Design the first pinion of a micro servo's gear train, which sits on the motor's shaft. Take z from the motor's front face.

- Shaft: 1.0 mm across, ending at z 2.7 mm. A boss on the motor's face reaches z 0.6 mm.
- Mating wheel: 50 teeth, module 0.18, 20 degree pressure angle, profile shift -0.5, teeth thinned by 0.04 mm for backlash, tip diameter 9.18 mm, on an axis 5.31 mm away, with its teeth from z 1.6 to 2.4 mm. The reduction is 5.56 to 1.
- The pinion is fitted before the motor goes into the case, and passes through a 4.0 mm hole there.
- Torque 1.9 mN m at stall; speed 29,000 rpm; greased.
- It must stay on the shaft without a key.
- Quantity: 100,000 a year.

A reduction of 5.56 from a 50-tooth wheel means 9 teeth. The pinion's working radius is 5.31 x 9/59 = 0.81 mm, so the teeth carry only 1.9 / 0.81 = 2.3 N. Brass is strong enough for that. It also comes as drawn pinion wire with the teeth already formed, which leaves facing, drilling, parting, sizing the bore and deburring.

Nine standard teeth would be undercut. Avoiding that takes a profile shift of about (17 - 9) / 17 = 0.47, so I use 0.5. The tip diameter is 2.1 mm, which passes the 4.0 mm hole easily.

The pinion is 1.7 mm long and ends flush with the shaft, from z 1.0 to 2.7 mm. It clears the boss by 0.4 mm and overlaps the wheel's face on both sides. The 0.99 mm bore grips the shaft by a 0.01 mm press fit, and a 0.1 mm chamfer starts it.

CAD program (build123d, mm):

```python
"""Motor pinion. Its end toward the motor is at z = 0 here, which is 1.0 mm from the motor's front face."""

from math import acos, cos, pi, radians, sin, tan
from build123d import *

PIN_CENTRES, MOTOR_CENTRES = 5.7, 5.31  # output to gear pin, gear pin to motor
STAGES = {
    1: dict(pinion=9, wheel=50, module=0.18, centres=MOTOR_CENTRES, shift=0.5, tips=(2.1, 9.18), face=0.8, backlash=0.04),
    2: dict(pinion=11, wheel=45, module=0.2, centres=PIN_CENTRES, shift=0.65, tips=(2.78, 9.36), face=1.0, backlash=0.03),
    3: dict(pinion=12, wheel=44, module=0.2, centres=PIN_CENTRES, shift=0.65, tips=(2.98, 9.14), face=1.8, backlash=0.01),
    4: dict(pinion=9, wheel=28, module=0.3, centres=PIN_CENTRES, shift=0.55, tips=(3.54, 9.0), face=3.8, backlash=0.01),
}
PRESSURE_ANGLE = 20
BREAK = 0.1
MOTOR_PINION_H = 1.7
MOTOR_PINION_BORE = 0.99
ON_BASE = (Align.CENTER, Align.CENTER, Align.MIN)


def polar(radius, angle):
    return radius * cos(angle), radius * sin(angle)


def involute(angle):
    return tan(angle) - angle


def toothed(teeth, module, shift, tip_d, reach_r, thinning=0.0):
    """An involute spur outline, with one tooth centred on +x. The flanks run down to reach_r, as far as the mate's tips come, or to the base circle where that is larger, and meet in a full round."""
    pitch_r, tip_r, alpha = module * teeth / 2, tip_d / 2, radians(PRESSURE_ANGLE)
    base_r, step = pitch_r * cos(alpha), 2 * pi / teeth
    thickness = module * (pi / 2 + 2 * shift * tan(alpha)) - thinning

    def roll(r):
        return acos(base_r / r)

    def half_angle(r):
        return thickness / (2 * pitch_r) + involute(alpha) - involute(roll(r))

    foot_r = max(base_r, reach_r)
    flank = [foot_r + (tip_r - foot_r) * share for share in (0, 0.12, 0.35, 0.65, 1)]
    with BuildSketch() as outline:
        with BuildLine():
            for k in range(teeth):
                at, foot = k * step, half_angle(foot_r)
                for side in (-1, 1):
                    for part in (flank[:3], flank[2:]):
                        ThreePointArc(*[polar(r, at + side * half_angle(r)) for r in part])
                ThreePointArc(*[polar(tip_r, at + side * half_angle(tip_r)) for side in (-1, 0, 1)])
                TangentArc(polar(foot_r, at + foot), polar(foot_r, at + step - foot), tangent=polar(-1, at + foot - roll(foot_r)))
        make_face()
    return outline.sketch


def pinion_outline(n):
    stage = STAGES[n]
    pinion_d, wheel_d = stage["tips"]
    return toothed(stage["pinion"], stage["module"], stage["shift"], pinion_d, stage["centres"] - wheel_d / 2)


with BuildPart() as gear:
    extrude(pinion_outline(1), amount=MOTOR_PINION_H)
    Hole(MOTOR_PINION_BORE / 2)
    Cone(MOTOR_PINION_BORE / 2 + BREAK, MOTOR_PINION_BORE / 2, BREAK, align=ON_BASE, mode=Mode.SUBTRACT)

result = gear.part
```
